- Closes the underside of a small servo for model cars, over its circuit board.
- Datum: centre of the servo's base, x towards the lead end, z up, in mm.
- Middle housing: rim at z=4.2, 40.2×20.2 outside, 37.8×17.8 inside, with Ø4.3 screw columns at ±17.8/±7.8.
- Four 2 mm screws come up through those columns. Heads are Ø3.8×1.2, bearing at z=1.3, and may not stand below the base.
- Board 35.4×15.4, from z=2.2 to 3.0, corners notched to radius 3.8. Solder ends reach down to z=1.5.
- Motor Ø17 at x=−9.75, its end at z=3.5.
- Rubber lead grommet in the end wall, centre z=3.7: neck 6×3.6, to be squeezed to 5.8×3.2 between cover and housing; inner flange 7.6 wide, 3.2 high, 0.9 thick.
- Dust and damp air, no sealing against water.
- 50,000 a year.

The height is the problem: floor, solder ends and board all lie within 3 mm. A 1.0 mm floor leaves 0.5 mm under the solder ends. That is thin but easy to mould, so the cover is a straight-pull moulding in PA6-GF30, like a shallow tray.

The corners are cut back 1.3 mm for the screw heads, which then end 0.1 mm inside the base. Above each recess the floor steps up to z = 2.5 and so stays 1.2 mm thick. A column on each step meets the housing's and takes the clamping load. The board's corner notches clear these steps.

A lip, 0.85 mm thick and 1.1 mm high, locates the cover in the housing with 0.05 mm of play a side. It is parted where columns, motor and grommet need the room. The tray inside is 36 x 16 mm, 0.3 mm clear of the board all round. The grommet's notch has its floor at z = 2.1 and sides drafted by 3°, so that the rubber slides in as the screws pull the cover up.

The part in build123d (millimetres):

```python
"""Bottom cover."""

from build123d import *

LENGTH = 40.2
WIDTH = 20.2
OUTPUT_FROM_END = 10
CORNER_R = 0.6
WALL, FLOOR = 1.2, 1.0
EDGE_R = 0.3
SEAM_BREAK = 0.15
LEAD_IN = 0.3
LOW_SEAM = 4.2
TOP_WALL = 1.0
RELIEF_R, RELIEF_H, BOTTOM_DRAFT, BOTTOM_EDGE_R = 2.4, 1.3, 1, 0.5
CLEAR_D = 2.25
CASE_SCREW_X = 17.8
CASE_SCREW_Y = 7.8
POST_R = 2.05
MOTOR_CENTRES = 8.85
OUTPUT_CENTRES = 11.0
OUTPUT_X = LENGTH / 2 - OUTPUT_FROM_END
MIDDLE_X = OUTPUT_X - OUTPUT_CENTRES
MOTOR_X = MIDDLE_X - MOTOR_CENTRES
MOTOR_D = 17
MOTOR_L = 18
MOTOR_Z = 21.5
POCKET_PLAY = 0.1
FOOT_H = 0.5
BOARD_TOP = MOTOR_Z - MOTOR_L - FOOT_H
COVER_LIP_T = 0.85
LIP_H = 1.1
LIP_PLAY = 0.05
LIP_LEAD = 0.2
LIP_CORNER = 5.1
MOTOR_GAP = 7.6
FLANGE_W = 7.6
FLANGE_T = 0.9
NOTCH_W, NOTCH_H, NOTCH_DRAFT = 5.8, 3.2, 3  # squeezes the grommet's rubber by a sixth, onto the lead
LEAD_Z = 3.7  # the grommet's outer flange, 4 high, ends at 5.7, so that the servo tilts into its standard bay of 41 x 20.7
CASE_SCREWS = [(sx * CASE_SCREW_X, sy * CASE_SCREW_Y) for sx in (-1, 1) for sy in (-1, 1)]
ON_FLOOR = (Align.CENTER, Align.CENTER, Align.MIN)


def up(z):
    """A level sketch plane whose features grow upward."""
    return Plane.XY.offset(z)


def down(z):
    """A level sketch plane whose features grow downward."""
    return Plane((0, 0, z), x_dir=(1, 0, 0), z_dir=(0, 0, -1))


lip_x, lip_y = (size / 2 - WALL - LIP_PLAY for size in (LENGTH, WIDTH))
with BuildPart() as cover:
    with BuildSketch(down(LOW_SEAM)):
        RectangleRounded(LENGTH, WIDTH, CORNER_R)
    extrude(amount=LOW_SEAM, taper=BOTTOM_DRAFT)
    fillet(cover.edges().group_by(Axis.Z)[0], BOTTOM_EDGE_R)
    chamfer(cover.edges().group_by(Axis.Z)[-1], SEAM_BREAK)

    # Corners relieved for the screw heads
    with BuildSketch(), GridLocations(2 * (CASE_SCREW_X + RELIEF_R), 2 * (CASE_SCREW_Y + RELIEF_R), 2, 2):
        RectangleRounded(4 * RELIEF_R, 4 * RELIEF_R, RELIEF_R - 0.2)
    extrude(amount=RELIEF_H, taper=BOTTOM_DRAFT, mode=Mode.SUBTRACT)
    seats = cover.faces().filter_by(Plane.XY).filter_by_position(Axis.Z, RELIEF_H - 0.01, RELIEF_H + 0.01)
    fillet([e for e in seats.edges() if abs(e.center().X) > LENGTH / 2 - EDGE_R or abs(e.center().Y) > WIDTH / 2 - EDGE_R], EDGE_R)

    # Lip, parted for columns, motor and grommet
    with BuildSketch(up(LOW_SEAM)):
        Rectangle(2 * lip_x, 2 * lip_y)
        with Locations(*CASE_SCREWS):
            Rectangle(LIP_CORNER, LIP_CORNER, mode=Mode.SUBTRACT)
        with Locations((MOTOR_X, 0)):
            Rectangle(MOTOR_GAP, WIDTH, mode=Mode.SUBTRACT)
        with GridLocations(2 * lip_x, 0, 2, 1):
            Rectangle(3, FLANGE_W + 0.4, mode=Mode.SUBTRACT)
    extrude(amount=LIP_H)
    chamfer([e for e in cover.edges().group_by(Axis.Z)[-1] if abs(e.center().X) > lip_x - 0.01 or abs(e.center().Y) > lip_y - 0.01], LIP_LEAD)

    # Room for the board and its parts
    for floor, top, column_r in ((FLOOR, RELIEF_H + WALL, RELIEF_R + TOP_WALL), (RELIEF_H + WALL, LOW_SEAM, POST_R + 0.1), (LOW_SEAM, LOW_SEAM + LIP_H, 0)):
        with BuildSketch(up(floor)):
            Rectangle(2 * (lip_x - COVER_LIP_T), 2 * (lip_y - COVER_LIP_T))
            if column_r:
                with Locations(*CASE_SCREWS):
                    Circle(column_r, mode=Mode.SUBTRACT)
        extrude(amount=top - floor, mode=Mode.SUBTRACT)
    fillet(cover.faces().filter_by(Plane.XY).filter_by_position(Axis.Z, FLOOR - 0.01, FLOOR + 0.01).edges(), EDGE_R)
    with Locations(*CASE_SCREWS):
        Cylinder(CLEAR_D / 2, LOW_SEAM, align=ON_FLOOR, mode=Mode.SUBTRACT)

    # Room for the motor's end and the grommet's flange, and the lower part of the grommet's notch
    with BuildSketch(up(BOARD_TOP)), Locations((MOTOR_X, 0)):
        Circle(MOTOR_D / 2 + 3 * POCKET_PLAY)
    extrude(amount=LOW_SEAM - BOARD_TOP, mode=Mode.SUBTRACT)
    notch_floor = LEAD_Z - NOTCH_H / 2
    with BuildSketch(down(LOW_SEAM)), Locations((LENGTH / 2 - WALL, 0)):
        Rectangle(2 * FLANGE_T, FLANGE_W + 0.4, align=(Align.MAX, Align.CENTER))
    extrude(amount=LOW_SEAM - notch_floor + LEAD_IN, taper=BOTTOM_DRAFT, mode=Mode.SUBTRACT)
    with BuildSketch(down(LOW_SEAM)), Locations((LENGTH / 2 - WALL / 2, 0)):
        Rectangle(2 * WALL, NOTCH_W)
    extrude(amount=LOW_SEAM - notch_floor, taper=NOTCH_DRAFT, mode=Mode.SUBTRACT)

result = cover.part
```
